This part joins the thumb of a robot's left hand to the palm, and swings it 70° across the palm. 2 a year.

Datum: the middle of the wrist bolt; x toward the thumb, y to the back of the hand, z up the arm.
- It swings on a 4 mm pin along z at x = 25, in a notch of the palm that is open outward from x = 15.5, between z = −55 and −25. It must stop when the thumb lies in the palm's plane.
- The thumb's next segment is 17 mm square, with a tongue 6 mm thick on a spring pin 2 mm thick and 16 mm long. That pin crosses x = 45, z = −38. The thumb points outward and 12° up, and must not bend backward past straight.
- Two 0.7 mm lines, at y = −4.5 (closing) and 4.5 (opening), cross the swing pin at z = −41.5 and go on into the thumb.

A line pulls with up to 100 N when the motor stalls. Dry rooms.

Two hinges at nearly right angles to the thumb, two stops and two line paths have to fit in a piece the size of a thumb joint. Sintered PA12 makes them in one, with no weak layer direction.

The body is 29.6 mm high in the 30 mm notch, and turns on its pin in a 4.3 mm bore. A square heel on the back of the hand meets the notch's wall and stops the thumb in the palm's plane.

The outer end is a fork 17 mm thick with a 6.4 mm gap. Its 5.3 mm cheeks hold the 2 mm pin tight, over (16 − 6.4) / 2 = 4.8 mm each, at 100 / (2 × 2 × 4.8) = 5.2 MPa. A square edge behind the pin stops the next segment at straight.

The lines run in 2.4 mm channels. Where they cross the swing pin, a 5 mm slot frees them: the closing line spans the bend, and the opening line runs over a round core of 6.2 mm radius.

The model, in CadQuery:

```python
"""Left thumb base."""

import math
import cadquery as cq

RUN = 0.4  # play of a printed running fit, on the diameter or across a fork
PIN_RUN = 0.3  # play of a printed eye on a spring pin
SLIP = 0.2  # gap between the heel and the notch's wall
SNUG = 0.1  # play of a clamped socket, a lead-in or a stop

KNUCKLE = (45, -38, 102)  # x, z, and the way it points from straight down
THUMB = 17
TONGUE, HINGE_PIN, KNUCKLE_GAP = 6, 2, 0.5
TENDON_Y = 4.5
TENDON_WAY = 2.4
TENDON_CORE = 6.2
PALM_PIN = 4
THUMB_X, THUMB_ROOM, THUMB_Z = 25, 9.5, (-55, -25)  # the thumb base's pin, and the notch that it swings in
THUMB_CROSS = (THUMB_X, 0, -41.5)  # where the thumb's lines pass that pin


def block(xs, ys, zs):
    """A box between the given limits."""
    return cq.Workplane("XY", origin=(xs[0], ys[0], zs[0])).box(
        xs[1] - xs[0], ys[1] - ys[0], zs[1] - zs[0], centered=False
    )


def fork_end(size, back):
    """A fork round the pin at the origin, whose stem reaches back along +z. Its square heel stops the finger when that is straight."""
    heel = size / 2 + KNUCKLE_GAP - SNUG
    r = size / 2 - 0.2
    side = (
        cq.Workplane("YZ")
        .moveTo(-r, 0)
        .threePointArc((-r * math.sqrt(0.5), -r * math.sqrt(0.5)), (0, -r))
        .lineTo(0, -size)
        .lineTo(size, -size)
        .lineTo(size, back + 1)
        .lineTo(-size, back + 1)
        .lineTo(-size, 0)
        .close()
        .extrude(size, both=True)
    )
    gap = (TONGUE + RUN) / 2
    return (
        block((-size / 2, size / 2), (-size / 2, size / 2), (-heel, back))
        .edges("|Z")
        .fillet(0.32 * size)
        .intersect(side)
        .cut(block((-gap, gap), (-size, size), (-size, size / 2 + KNUCKLE_GAP)))
        .cut(cq.Workplane("YZ").circle(HINGE_PIN / 2).extrude(size, both=True))
    )


def tendon_slot(mouth, wide):
    """Frees both lines where they cross the pin: the closing line spans the bend, the opening line runs over a round core."""
    inner = TENDON_Y - TENDON_WAY / 2
    plane = cq.Plane(origin=THUMB_CROSS, xDir=(0, 1, 0), normal=(0, 0, 1))
    core = cq.Workplane(plane).circle(TENDON_CORE).extrude(wide / 2, both=True)
    free = (
        cq.Workplane(plane)
        .polyline([(-inner, -mouth), (-inner, 20), (-20, 20), (-20, -mouth)])
        .close()
        .extrude(wide / 2, both=True)
    )
    return (
        cq.Workplane(plane)
        .polyline([(inner, -mouth), (20, -mouth), (20, 20), (-inner, 20), (-inner, 0), (inner, 0)])
        .close()
        .extrude(wide / 2, both=True)
        .cut(core)
        .union(free)
    )


def tendon_ways(a, b):
    """Two channels, for the closing and the opening line."""
    return (
        cq.Workplane(cq.Plane(origin=a, xDir=(0, 1, 0), normal=b - a))
        .pushPoints([(-TENDON_Y, 0), (TENDON_Y, 0)])
        .circle(TENDON_WAY / 2)
        .extrude((b - a).Length)
    )


# The frame of the thumb's first pin: x is the pin, the digit points along -z.
x, z, angle = KNUCKLE
knuckle = cq.Location((x, 0, z), (0, 1, 0), -angle)
# Where the thumb's tendons enter its knuckle.
way_in = cq.Vector(*(knuckle * cq.Location((0, 0, 10))).toTuple()[0])

low, high = THUMB_Z[0] + RUN / 2, THUMB_Z[1] - RUN / 2
pin_hole = (
    cq.Workplane("XY", origin=(THUMB_X, 0, low))
    .circle((PALM_PIN + PIN_RUN) / 2)
    .extrude(high - low)
)

base = (
    block((THUMB_X - 8.5, THUMB_X + 9.5), (-THUMB / 2, THUMB / 2), (low, high))
    .edges("|Z")
    .fillet(8)
    # the heel stops it in the plane of the palm
    .union(block((THUMB_X - THUMB_ROOM + SLIP, THUMB_X), (0, THUMB / 2), (low, high)))
    .union(cq.Workplane(obj=fork_end(THUMB, 16).val().moved(knuckle)))
    .cut(pin_hole)
    .cut(tendon_slot(8, 5))
    .cut(tendon_ways(way_in - cq.Vector(3, 0, 0.6), cq.Vector(x, 0, z)))
)

result = base
```
